Fingers turn a knob, and its pinion moves a torch arm by 120 mm. The toothed strip on the arm is to be designed. Distances along the arm start at its head end; distances across it start at its axis.

- Seat: a slot 6.40 mm wide with its floor at 7.65 mm, square-sided from 23.7 mm and open at the tail, 180 mm.
- Pinion: steel, module 1, 17 teeth, 20° pressure angle, 6 mm wide, axis at 21.5 mm. It meets the strip from 31 to 151 mm.
- The strip passes through a 6.6 mm slit in the arm's guide.
- M3 screws rise through the slot floor at 30.0 and 162.0 mm and end at 11.4 mm.
- Tooth load up to 120 N.
- No regular oiling; 1,000 pieces a year.

Drawn brass bar, 6.35 mm square, fits both the slot and the slit without machining its sides. Brass runs on a steel pinion with little oil and doesn't rust.

The pinion's axis and pitch radius put the pitch line at 21.5 - 8.5 = 13 mm. One module above it is 14 mm, exactly the bar's top when it lies on the slot floor, so the teeth are cut straight into the stock.

There are 49 pitches, 153.9 mm in all. This covers the pinion's 120 mm path, with 7 mm over at the head end and 27 mm at the tail. The tooth gaps are cut 0.1 mm wider than half the pitch, for backlash.

With 120 N at its tip, a whole tooth sees 6 x 120 x 2.25 / (6 x 2.38²) = 48 MPa at the root. The screw hole at 30.0 mm comes up through the middle of a tooth, which the pinion loads at the head end of its path. About 3 mm of that tooth's width is left, so it sees 6 x 120 x 2.25 / (3 x 2.38²) = 95 MPa. Drawn brass yields at 170 MPa or more, so this tooth holds too.

The M3 holes are tapped right through. The screws end at 11.4 mm, just under the tooth roots at 11.75 mm, so they can't touch the pinion.

CAD program (FreeCAD, mm):

```python
"""Rack. x starts at the strip's head end, 23.7 mm from the arm's; z starts at its underside, 7.65 mm from the arm's axis."""

import FreeCAD as App
import Part
from FreeCAD import Vector
from math import pi, radians, tan

PRESSURE_ANGLE = 20
FEED_MODULE = 1
FEED_BACKLASH = 0.1
RACK = 6.35
RACK_TEETH = 49
RACK_LENGTH = RACK_TEETH * pi * FEED_MODULE
RACK_SCREWS = (2 * pi, RACK_LENGTH - 5 * pi)
UP = Vector(0, 0, 1)

RACK_HOLES = [Part.makeCylinder(3 / 2, RACK, Vector(x, 0, 0), UP) for x in RACK_SCREWS]

slope, pitch = tan(radians(PRESSURE_ANGLE)), pi * FEED_MODULE
half = pitch / 4 + FEED_BACKLASH / 2
top, root = half + FEED_MODULE * slope, half - 1.25 * FEED_MODULE * slope

points = [(0, 0), (0, RACK)]
for k in range(RACK_TEETH):
    x = (k + 0.5) * pitch
    points += [
        (x - top, RACK),
        (x - root, RACK - 2.25 * FEED_MODULE),
        (x + root, RACK - 2.25 * FEED_MODULE),
        (x + top, RACK),
    ]
points += [(RACK_LENGTH, RACK), (RACK_LENGTH, 0), (0, 0)]

side = Part.Face(Part.makePolygon([Vector(x, -RACK / 2, z) for x, z in points]))
rack = side.extrude(Vector(0, RACK, 0)).cut(RACK_HOLES)

result = rack
Part.show(result)
```
